The lifting arm of a beach tractor is an A-frame welded from rectangular steel tube. Its two diagonals need a tie partway along, to keep them from racking when a trailer swings sideways. Allow 1 kN along the tie, either way.

With the arm level, the tie's centreline is 282 mm from the hinge axis. There the diagonals' inner faces are 196 mm apart. Each diagonal leans 36.5 degrees from the arm's length, so the gap widens toward the hinge. They are 40 mm wide and 20 mm high. With the arm at its lowest, the hull's lid is 28 mm under the diagonals at that point.

People will grab the tie to steady the arm, so it must be kind to hands. It lives outdoors by the sea; 40 a year.

The load is small: 1 kN on a 40 x 20 x 2 tube, about 220 mm² of steel, is under 5 MPa. What matters is the joint, so I take the section of the diagonals themselves, in S235. At 20 mm high the tie lies flush with them above and below, can be welded all round, and takes nothing from the clearance over the lid.

It is sawn to 196 mm on the centreline, with both ends mitred at 36.5 degrees. The longer side, about 226 mm, faces the hinge, where the gap is wider. Straight saw cuts close the joint, so there is no notching or fitting.

Laid flat, the 40 mm width also gives each weld a long base against racking. The piece is short enough to tumble, which takes off the saw burr before it is welded in and painted with the arm.

The model, in build123d:

```python
"""Short cross member.

The origin is the tie's own middle, not the hinge axis: x runs along the tie, z points up, and the hinge lies toward -y.
"""

import math
from build123d import *

def sin(degrees):
    return math.sin(math.radians(degrees))


def cos(degrees):
    return math.cos(math.radians(degrees))


def tan(degrees):
    return math.tan(math.radians(degrees))


RAIL_W = 40
RAIL_H = 20
RAIL_WALL = 2
RAIL_R = 2.5
RAIL_Y, NOSE_Y, RAIL_END, KNEE_X, SPLAY, NOSE_TIP = 252, 40, 29, -107.5, 36.5, -533
NOSE_X = KNEE_X - (RAIL_Y - NOSE_Y) / tan(SPLAY)
DIAGONAL_L = (RAIL_Y - NOSE_Y) / sin(SPLAY)
SHORT_CROSS_X = -282
LONG_CROSS_HALF = RAIL_Y - RAIL_W / 2
SHORT_CROSS_HALF = NOSE_Y + (SHORT_CROSS_X - NOSE_X) * tan(SPLAY) - RAIL_W / 2 / cos(SPLAY)


def along_x(x, y=0, z=0):
    return Plane((x, y, z), x_dir=(0, 1, 0), z_dir=(1, 0, 0))


def rail(start, end, start_mitre=0.0, end_mitre=0.0):
    """A length of 40 x 20 tube along x."""
    with BuildPart() as tube:
        with BuildSketch(along_x(start - RAIL_W)):
            RectangleRounded(RAIL_W, RAIL_H, RAIL_R)
            RectangleRounded(RAIL_W - 2 * RAIL_WALL, RAIL_H - 2 * RAIL_WALL, RAIL_R - RAIL_WALL, mode=Mode.SUBTRACT)
        extrude(amount=end - start + 2 * RAIL_W)
        split(bisect_by=Plane((start, 0, 0), z_dir=(1, -tan(start_mitre), 0)))
        split(bisect_by=Plane((end, 0, 0), z_dir=(-1, tan(end_mitre), 0)))
    return tube.part


RAIL_CUTS = {"hinge": (0, RAIL_END - KNEE_X, -SPLAY / 2, 0), "diagonal": (0, DIAGONAL_L, SPLAY / 2, SPLAY / 2), "nose": (0, NOSE_X - NOSE_TIP, 0, -SPLAY / 2),
             "long": (-LONG_CROSS_HALF, LONG_CROSS_HALF, 0, 0), "short": (-SHORT_CROSS_HALF, SHORT_CROSS_HALF, SPLAY, -SPLAY)}

result = rail(*RAIL_CUTS['short'])
```
